A boom with a lift rotor at each end hangs under the left wing of a small aircraft. This part fills the space between boom and wing and holds a connector. Datum: the wing root's leading edge, y aft along the boom.

1. The boom's flat top is 26 wide. The wing's lower face stands about 9 above it at y 70 and 20 at y 200. The boom leans 3 degrees outward, while the wing rises 1 degree outward.
2. Two 10 mm metal posts come up through the boom at y 67 and 170 and go on into the wing.
3. At y 129 a power plug, 12 × 38 × 14 with two 8 mm screw ears, faces up and floats 0.5 each way. Its face stands 13.5 above the boom's top, 2 below its socket, which sits in an opening of the wing. Its leads go down into the boom.
4. One rotor alone can push up with 66 N, 372 ahead of the front post.
5. The part stays on the boom when the boom comes off. Outdoors, 40 a year.

The top has to fit a curved wing that is 4 degrees out of parallel with the boom. Printing gives that surface directly, so the pylon is sintered in PA12 and bonded to the boom.

- In plan it is 219 mm long and 26 mm wide with round ends, as wide as the boom's flat.
- Its top follows the wing's lower face almost without a gap right to the tail, so rotor thrust spreads over the skin. One rotor alone makes 66 × 372 = 24.6 N m, or about 240 N over the 103 mm between the posts. The rear post pulls on the wing with that; at the front one the thrust adds to it, and the pylon presses with 240 + 66 = about 305 N.
- The top is cut from a blank 23.5 mm high, since the wing's lower face stands up to 23.2 mm above the pylon's foot. A blank of 20.5 mm would stop short of the wing behind about y 200, with a gap that grows to 2.3 mm at the tail.
- The tail ends at y 225, 0.9 mm ahead of the wing's trailing edge. At y 226 it would reach 0.1 mm past that edge, and a sliver of the blank would be left standing behind the wing.
- Two 10.3 mm holes fit round the posts with a line of glue, which ties post, pylon and boom together.
- The plug's room is 13 mm wide, which gives the float and leaves 6.5 mm of nylon on each side. A ledge 4 mm down carries the ears and their screws.
- Three pockets, 19 mm wide, take out material where nothing is held.
- The front is sloped back under the wing's nose.

CAD program (FreeCAD, mm):

```python
"""Left pylon, in the boom's own axes: x outward and z up from the boom's centre line, 12.5 below its flat top; y aft from the wing root's leading edge."""

import math
import FreeCAD as App
import Part
from FreeCAD import Vector

X_AXIS, Y_AXIS = Vector(1, 0, 0), Vector(0, 1, 0)

BOND = 0.15
WING_FOIL = ((78, 5.1, 450), (46, 9.1, 280), (22, 9.3, 130), (7, 6, 34), (1.7, 2.9, 7), (-0.3, 0, 2.8), (1.8, -2.8, 5), (8, -5, 32), (28, -6.4, 220))
WING_PLAN = (WING_FOIL, 1072, 45, 240, 140, 0.9)
ROOT_X = 142
ROOT_GAP = 2
DIHEDRAL = 1
WING = App.Placement(Vector(ROOT_X, 0, 251), App.Rotation(Y_AXIS, -DIHEDRAL))
BOOM_RIB_X = (255, 279)
WING_ROOT = dict(stud=(61, 4), plug=(129, 3), pin=(175, 3))  # y, z of what stands out of the root
BIG_PLUG = (12, 38, 14)
PLUG_EAR, PLUG_LEDGE, PLUG_FLOAT = 8, 4, 0.5  # length of its ears, depth of the ledge that they are screwed to, its play on them
BOOM_X, BOOM_Z, BOOM_RISE, CANT = 407, 222, 0.7, 3  # the rotors lean outward, for yaw control
BOOM = App.Placement(Vector(BOOM_X, 0, BOOM_Z), App.Rotation(X_AXIS, -BOOM_RISE) * App.Rotation(Y_AXIS, CANT))
BOOM_H = 25
PYLON_Y, PYLON_W = (6, 225), 26  # the tail ends just ahead of the wing's trailing edge
LEG_Y = 40
LEG_BOLT_PITCH = 54
POST_D = 10
BOOM_SCREWS = [Vector(0, LEG_Y + LEG_BOLT_PITCH / 2, 55), Vector(0, 170, 45)]  # the seats of the two M5 heads on the wing, seen from the boom
BOOM_PLUG = Vector(0, WING_ROOT["plug"][0], 28)


def foil_wire(table, x, lead, chord, edge, inset=0):
    """A wing section as lines and arcs, from the trailing edge over the top and back."""
    points = [Vector(x, lead + chord, edge), *(Vector(x, lead + u * chord / 100, v * chord / 100) for u, v, _ in table), Vector(x, lead + chord, -edge)]
    ways = [(b - a).normalize() for a, b in zip(points, points[1:])]
    inward = [Vector(0, -way.z, way.y) for way in ways]
    first = last = points[0] + inward[0] * inset
    edges = []
    for k, (_, _, radius) in enumerate(table):
        reach = radius * math.tan(ways[k].getAngle(ways[k + 1]) / 2)
        start = points[k + 1] - ways[k] * reach + inward[k] * inset
        end = points[k + 1] + ways[k + 1] * reach + inward[k + 1] * inset
        centre = start + inward[k] * (radius - inset)
        middle = centre - (inward[k] + inward[k + 1]).normalize() * (radius - inset)
        edges += [Part.makeLine(last, start), Part.Arc(start, middle, end).toShape()]
        last = end
    tail = points[-1] + inward[-1] * inset
    return Part.Wire(edges + [Part.makeLine(last, tail), Part.makeLine(tail, first)])


def chord_at(plan, x):
    """Leading edge and chord at the station x."""
    _, span, sweep, root, tip, _ = plan
    return sweep * x / span, root + (tip - root) * x / span


def foil_at(plan, x):
    """The section at x. The trailing edge is equally thick all along, so the last corners slide aft to keep the facets behind them plane."""
    table, root, edge = list(plan[0]), plan[3], 100 * plan[5]
    for k, side in ((0, 1), (-1, -1)):
        (u, v, radius), (u0, v0, _) = table[k], table[k + side]
        ahead, behind = (v - v0) / (u - u0), (side * edge / root - v) / (100 - u)
        slide = side * edge * (1 / chord_at(plan, x)[1] - 1 / root) / (ahead - behind)
        table[k] = (u + slide, v + ahead * slide, radius)
    return table


def station(plan, x, inset=0):
    lead, chord = chord_at(plan, x)
    return foil_wire(foil_at(plan, x), x, lead, chord, plan[5], inset)


def panel(plan, x0, x1, inset=0):
    """A lifting surface between two stations, as one solid."""
    return Part.makeLoft([station(plan, x, inset) for x in (x0, x1)], True, True)


def block(x0, x1, y0, y1, z0, z1):
    return Part.makeBox(x1 - x0, y1 - y0, z1 - z0, Vector(x0, y0, z0))


def slot(y0, y1, width, z):
    """A face with round ends, along y."""
    r = width / 2
    a, b = Vector(r, y0 + r, z), Vector(r, y1 - r, z)
    c, d = Vector(-r, y1 - r, z), Vector(-r, y0 + r, z)
    return Part.Face(Part.Wire([
        Part.makeLine(a, b),
        Part.Arc(b, Vector(0, y1, z), c).toShape(),
        Part.makeLine(c, d),
        Part.Arc(d, Vector(0, y0, z), a).toShape(),
    ]))


def window(y, width, length, radius):
    """An upright cutter with round corners, through the whole pylon."""
    box = block(-width / 2, width / 2, y - length / 2, y + length / 2, 0, 50)
    return box.makeFillet(radius, [e for e in box.Edges if e.BoundBox.ZLength > 1])


def plug_seat(face, size):
    """Room for a connector half behind the face, with a ledge and a screw hole for each ear."""
    x, y = size[0] / 2 + PLUG_FLOAT, size[1] / 2 + PLUG_FLOAT
    tools = [block(-x, x, -y, y, -size[2] - 6, 0), block(-x, x, -y - PLUG_EAR, y + PLUG_EAR, -PLUG_LEDGE, 6)]
    pitch = size[1] + PLUG_EAR
    for screw_y in (-pitch / 2, pitch / 2):
        tools.append(Part.makeCylinder(1.7 / 2, 7.5, Vector(0, screw_y, 2 - PLUG_LEDGE - 7.5)))
    return [tool.translated(face) for tool in tools]


def make_left_pylon():
    # Bonded on the boom round its hardpoints, and bedded against the wing while the glue sets
    wing = BOOM.inverse() * WING
    part = slot(*PYLON_Y, PYLON_W, BOOM_H / 2 + BOND).extrude(Vector(0, 0, 23.5))  # reaches into the wing all along, which then trims it
    tools = [window(y, PYLON_W - 7, length, 4) for y, length in ((40, 36), (87, 22), (198, 38))]

    tools.append(panel(WING_PLAN, BOOM_RIB_X[0] - 20, BOOM_RIB_X[1] + 20, -0.03).transformed(wing.toMatrix()))
    nose = App.Placement(Vector(0, PYLON_Y[0], 22), App.Rotation(X_AXIS, 20))
    tools.append(block(-20, 20, -5, 30, 0, 20).transformed(nose.toMatrix()))

    r, lead = POST_D / 2 + BOND, 0.7
    for screw in BOOM_SCREWS:
        foot = Vector(0, screw.y, BOOM_H / 2)
        tools += [Part.makeCylinder(r, 30, foot), Part.makeCone(r + lead, r, lead, foot)]

    tools += plug_seat(BOOM_PLUG - Vector(0, 0, ROOT_GAP), BIG_PLUG)
    for tool in tools:
        part = part.cut(tool)
    return part.removeSplitter()


result = make_left_pylon()
Part.show(result)
```
